- The base of a cradle that carries a mower's 25 l fuel tank. The cradle hangs in a gimbal and must level itself, full or empty, within 15° each way about both axes.
- Datum: the crossing of the two gimbal axes; x along the machine, in mm.
- The tank rests on pads whose undersides lie 176 below. Its 70 × 70 sump, with 20 mm corners, reaches 188 below.
- Two upright end plates, 110 wide, stand on the base at x 166 to 178 and -166 to -178.
- Two straps over the tank end in feet with M6 clearance holes at x ±175, y ±105.
- In every position the base must clear an upright heat shield at x 241, and chassis tubes 260 below.
- Petrol drips, rain and shaking.
- 100 a year.

Levelling needs weight low down, so I let the floor be the keel and add no separate ballast. A 12 mm S235 plate of 372 × 260 mm weighs about 8.7 kg, with its middle 182 mm below the pivots. At 15° it rights the tank with 8.7 × 9.81 × 0.182 × sin 15° = 4.0 N m, even when the tank is empty. A 3 mm sheet would give a quarter of that.

The length is a balance. The strap feet need metal beyond x 175, and the plate ends at 186. With both axes on their stops, its corner reaches x 235, 6 mm from the shield, and 256 mm down, 4 mm above the tubes.

A 71 mm square window takes the sump, which ends flush with the underside and is guarded by the plate. The thickness also gives the four M6 strap screws a full thread without nuts. The plate is laser-cut, tapped, and powder coated after welding with its threads masked.

CAD program (CadQuery, mm):

```python
"""Cradle floor. Thick, as it is the keel that levels the tank.
z = 0 is its top face, 176 below the crossing of the gimbal axes."""

import cadquery as cq

LEFT, RIGHT = -1, 1
SIDES = (LEFT, RIGHT)
STRAP_Y = 105
CRADLE_T = 12
CRADLE_L = 372
CRADLE_W = 260
SUMP_L = 70
SUMP_W = 70

STRAP_SCREWS = [(i * (CRADLE_L / 2 - 11), k * STRAP_Y) for k in SIDES for i in SIDES]

sump = (
    cq.Workplane("XY")
    .rect(SUMP_L + 1, SUMP_W + 1)
    .extrude(-CRADLE_T)
    .edges("|Z")
    .fillet(20)
)

floor = (
    cq.Workplane("XY")
    .rect(CRADLE_L, CRADLE_W)
    .extrude(-CRADLE_T)
    .edges("|Z")
    .fillet(10)
    .faces(">Z")
    .workplane(origin=(0, 0, 0))
    .pushPoints(STRAP_SCREWS)
    .hole(6)
    .cut(sump)
)

result = floor
```
